- Closes a ball joint in a robot's rod eye and sets its preload once, on the bench.
- Datum: the ball's centre, z along the eye's axis toward the open side.
- Ball 9 mm across. Its plastic liner ends at z = 1.7.
- The eye has an M11 × 0.35 thread, 2.1 mm deep from its face at z = 3.2.
- The ball's neck leans up to 31 degrees. It is 4.6 mm across at 4.3 mm from the centre and widens to 5.1 mm at 5.3 mm.
- Steady push from the liner: 50 N.
- If the liner fails, the ball must not escape.
- 3,600 a year; nothing may stand out of the eye.

The ring has 1.5 mm of depth to work in and must leave room for the leaning neck. I turn it from C45 bar, 1.3 mm thick, from z = 1.7 to 3. It ends 0.2 mm inside the eye's face.

At the liner its bore is 8.9 mm. That is narrower than the 9 mm ball, so the ball stays captive even without a liner. Where the ring sits, the ball is only 8.3 mm across, so the two don't touch in service.

A straight 8.9 mm bore would meet the neck at about 29 degrees. The bore therefore widens to 10 mm at the outer face, which gives about 33 degrees.

The fine thread allows a sensitive setting against the 50 N, and a thread locker holds it. Two slots, 1.5 mm wide and 0.5 mm deep, take a forked key. Blackening is enough indoors.

CAD program (CadQuery, mm):

```python
"""Liner ring."""

import cadquery as cq

ROD_EYE_D = 14
ROD_LIP_D = 8.9
LINER_W = 1.7
LINER_THREAD = (11, 0.35, 2.1)

RING_END = 3
RING_SLOT = (1.5, 0.5)
LINER_RING = [(ROD_LIP_D / 2, LINER_W), (LINER_THREAD[0] / 2, LINER_W), (LINER_THREAD[0] / 2, RING_END), (LINER_THREAD[0] / 2 - 0.5, RING_END)]


def make_liner_ring():
    """Closes the joint for good, on the bench: screwed in with a thread locker until the O-ring, which lies in the eye behind the liner's far end, presses with 50 N and the ball turns with 0.1 N m. A worn rod is changed whole."""
    slot = cq.Workplane("XY", origin=(0, 0, RING_END - RING_SLOT[1])).box(
        RING_SLOT[0], ROD_EYE_D, RING_SLOT[1], centered=(True, True, False)
    )
    return (
        cq.Workplane("XZ")
        .polyline(LINER_RING)
        .close()
        .revolve(360, (0, 0, 0), (0, 1, 0))
        .cut(slot)
    )


result = make_liner_ring()
```
